A drone's camera yoke has two plates whose inner faces are 20 mm apart, and it runs on pairs of small flanged bearings; this part keeps the two bearings of a pair at the right distance on their common M3 bolt. The bearings' flanges, 0.9 mm thick, face each other just inside the plates and guide the yoke sideways. Each inner ring has a 3 mm bore and a face 4.6 mm across, beyond which the bearing turns; the bolt may clamp with 1,500 N, the pair carries about 7 N, and 1,200 are needed a year.

The length decides how the yoke runs. The two flanges take 1.8 mm of the 20 mm between the plates, and 0.2 mm of play at each side leaves 17.8 mm. Less play could bind on a plate that is not quite flat; more would let the camera rock.

The outside is 4.6 mm, the same as the inner ring's face. It supports the whole face and touches nothing that turns. The bore is 3.1 mm, to slide over the bolt.

Clamping stress is 1,500 / 9.1 mm² = 165 MPa, which 6061-T6 takes with its yield above 240. A plastic sleeve would creep and let the bolt go loose. Plain turning from bar gives square ends and a repeatable length.

The part in CadQuery (millimetres):

```python
"""Roller sleeve."""

import cadquery as cq

YOKE_GAP = 20
FLANGE_T = 0.9
SLEEVE_D, SLEEVE_BORE, FLANGE_PLAY = 4.6, 3.1, 0.2
SLEEVE_L = YOKE_GAP - 2 * (FLANGE_T + FLANGE_PLAY)  # the flanges run between the yoke's plates, so the sheet's thickness doesn't count
d = SLEEVE_D
bore = SLEEVE_BORE
length = SLEEVE_L

result = cq.Workplane("XY").circle(d / 2).circle(bore / 2).extrude(length)
```
